The lifter's switch box needs a carrier beside the lifting frame, with cover for the horn on top of the box. 150 a year.

All positions are seen from the front: x to the right of the frame's centreline, z up from the seal's lip. The carrier bolts flat to the rear of the frame's 10 mm plate with three M8 bolts at (182, 450), (227, 447) and (288, 250). The box is 198 x 276 mm, centred at (420, 352) and 130 mm deep toward the operator. M5 screws hold it from behind, on a 182 x 260 mm pattern. The horn stands 27 mm above the box. A 63 mm vacuum gauge with a G1/4 neck must face the operator beside the frame, centred at (280, 453). Box and contents weigh about 4 kg. Provide an earth point for an M5 rivet nut. Keep it light, because its weight lies to one side of the hook.

One sheet can do all of this: a flat back that bolts to the frame and a roof folded forward over the box. I use 4 mm 5052-H32 aluminium, a third of the weight of steel, which bends cleanly round a 5 mm inside radius.

The back spans x = 333 to 542 mm behind the box. To the left it runs on as a broad tab behind the frame, which reaches all three bolts and also carries the gauge. A small lug at the tab's upper edge catches the box's upper left screw, which falls just outside the main panel.

The roof's top is at z = 561 mm and it reaches 130 mm forward, as deep as the box. That leaves 40 mm of air above the horn, so the sound gets out. A 7 mm hole at (300, 390) takes the earth point's rivet nut. The sheet is laser-cut, bent once and powder-coated. The earth hole and a 15 mm circle round it on both faces are masked from the powder, so that the rivet nut still fits and the earth point touches bare aluminium.

The model, in build123d:

```python
"""Stand. Drawn as seen from the front: x is the brief's x, and y is its height z. Here z = 0 is the face that lies on the frame, and z runs toward the operator."""

from build123d import *

G_QUARTER = 13.157
CLEAR = {4: 4.5, 5: 5.5, 6: 6.6, 8: 9, 10: 11}  # ISO 273 medium
STAND_BOLTS = ((182, 450), (227, 447), (288, 250))
RIVET_HOLE = 7
ALU_T, ALU_R = 4, 5
STAND_X, STAND_Z, ROOF_L = (333, 542), (168, 561), 130
STAND_TAB = ((333, 494), (316, 494), (316, 472), (165, 472), (165, 432), (205, 400), (255, 168))  # a lug for the box's upper left screw, then behind the frame
GAUGE_AT = (280, 453)
STAND_EARTH = (300, 390)
BOX_AT = (420, 352)
BOX_W = 198
BOX_H = 276
BOX_SCREW_INSET = 8
BOX_SCREWS = (BOX_W - 2 * BOX_SCREW_INSET, BOX_H - 2 * BOX_SCREW_INSET)
CUT = Mode.SUBTRACT


def grid(across, along):
    return [(sx * across / 2, sy * along / 2) for sx in (-1, 1) for sy in (-1, 1)]


def outline(points, plane=Plane.XY):
    """A sketch from corners (u, v) or (u, v, radius)."""
    with BuildSketch() as sketch:
        with BuildLine():
            Polyline(*[p[:2] for p in points], close=True)
        make_face()
        for u, v, *radius in points:
            if radius:
                fillet(sketch.vertices().sort_by_distance((u, v, 0))[0], radius[0])
    face = sketch.sketch.face()
    return plane * (face if face.normal_at().Z > 0 else -face)


def strip(points, t, r, plane=Plane.XY):
    """The section of a sheet that is folded square: its middle line through points, t thick, r inside each bend."""
    p = [Vector(*q) for q in points]
    ways = [(b - a).normalized() for a, b in zip(p, p[1:])]
    sides = []
    for side in (1, -1):
        across = [Vector(-w.Y, w.X) * (side * t / 2) for w in ways]
        bends = [(*tuple(q + a + b)[:2], r if u.cross(w).Z * side > 0 else r + t) for q, a, b, u, w in zip(p[1:], across, across[1:], ways, ways[1:])]
        sides.append([tuple(p[0] + across[0])[:2], *bends, tuple(p[-1] + across[-1])[:2]])
    return outline(sides[0] + sides[1][::-1], plane)


def discs(d, points=((0, 0),), plane=Plane.XY, bore=0):
    with BuildSketch(plane) as sketch:
        with Locations(*points):
            Circle(d / 2)
            if bore:
                Circle(bore / 2, mode=CUT)
    return sketch.sketch


def through(sketch):
    extrude(sketch, amount=200, both=True, mode=CUT)


(left, right), (low, high), bend = STAND_X, STAND_Z, ALU_R + ALU_T
with BuildPart() as part:
    extrude(outline([(right, low, 8), (right, high - bend), (left, high - bend), (*STAND_TAB[0], 6), *[(*p, 6) for p in STAND_TAB[1:]]]), amount=-ALU_T)
    extrude(strip([(high - bend - 1, -ALU_T / 2), (high - ALU_T / 2, -ALU_T / 2), (high - ALU_T / 2, ROOF_L)], ALU_T, ALU_R, Plane.YZ.offset(left)), amount=right - left)
    fillet(part.edges().filter_by(Axis.Y).group_by(Axis.Z)[-1], 5)
    through(discs(CLEAR[8], STAND_BOLTS))
    through(discs(CLEAR[5], [(BOX_AT[0] + x, BOX_AT[1] + y) for x, y in grid(*BOX_SCREWS)]))
    through(discs(G_QUARTER + 0.5, [GAUGE_AT]))
    through(discs(RIVET_HOLE, [STAND_EARTH]))

result = part.part
```
